This part links a fuse's ribbon to its outer contact, at each end of a ceramic tube. Measure from the tube's end face.

- **Tube:** seat 20.47 mm across and 13.2 mm long, with a 0.64 mm chamfer at 45° and a 13 mm bore. The part must bottom on the end face and stay put.
- **Outer contact cup:** bore 21.10 mm, forced over this part with 0.07 mm interference. Its floor is 0.8 mm outward, its inside corner radius is 0.7 mm and its mouth is 13.7 mm inward. It needs backing over most of its length.
- **Ribbon:** 2.4 x 0.15 mm, with bends 2 mm high. It is threaded out through this part, its outer face 3.5 mm off the axis, then folded outward into a 5 mm tab and welded from outside. At the far end it leaves on the opposite side.

Sand with 0.5 mm grains is poured in through this part. It carries 16 A. We use 1,000,000 a year.

Copper carries the current and stretches without cracking, so the part is a cup drawn from strip, with a 0.35 mm wall. Its 20.43 mm bore grips the seat by 0.04 mm. On the seat it swells from 21.13 to 21.17 mm across, which gives the outer cup its 0.07.

It is 13 mm long. Its mouth stops 12.65 mm inward, short of the seat's end, so the floor bottoms first. The outside corner of 0.8 mm clears the outer cup's 0.7, and the 0.45 inside clears the tube's chamfer.

The floor is pierced after drawing with a 7.4 mm square hole. A round hole would give the ribbon a curved edge to fold over; this one has 4.4 mm of straight edge on each side, at 3.7 mm from the axis, for a ribbon 2.4 wide. The ribbon can use either of two opposite edges, so one part serves both ends. Sand pours through the rest. Tin plating protects the pressed contact and eases the weld.

CAD program (CadQuery, mm):

```python
"""Inner cap."""

import cadquery as cq

CONTACT_D = 22.2  # fitted and plated; seat and walls hold 0.01 each, which takes 0.05 of the 0.1 allowed
CAP_T = 0.5
NICKEL_UM = 5
INNER_L = 13
INNER_T = 0.35
INNER_R = 0.8
TIN_UM = 3
FILL_HOLE_W = 7.4  # square, so that the ribbon folds over a straight edge
FILL_HOLE_R = 1.5
PLATING = 4 * (NICKEL_UM + TIN_UM) / 1000  # on the diameter; it tightens the fits by 0.01 and 0.02
SEAT_D = round(CONTACT_D - PLATING - 2 * (CAP_T + INNER_T), 2)
SEAT_FIT = 0.04  # the inner cap on the seat
INNER_D = SEAT_D + 2 * INNER_T - SEAT_FIT


def cup(diameter, length, wall, corner):
    """A drawn cup that stands on z = 0, with its mouth up."""
    return (
        cq.Workplane("XY")
        .circle(diameter / 2)
        .extrude(length)
        .faces("<Z")
        .edges()
        .fillet(corner)
        .faces(">Z")
        .shell(-wall)
    )


fill_hole = (
    cq.Workplane("XY")
    .rect(FILL_HOLE_W, FILL_HOLE_W)
    .extrude(INNER_T)
    .edges("|Z")
    .fillet(FILL_HOLE_R)
)
cap = cup(INNER_D, INNER_L, INNER_T, INNER_R).cut(fill_hole)

result = cap
```
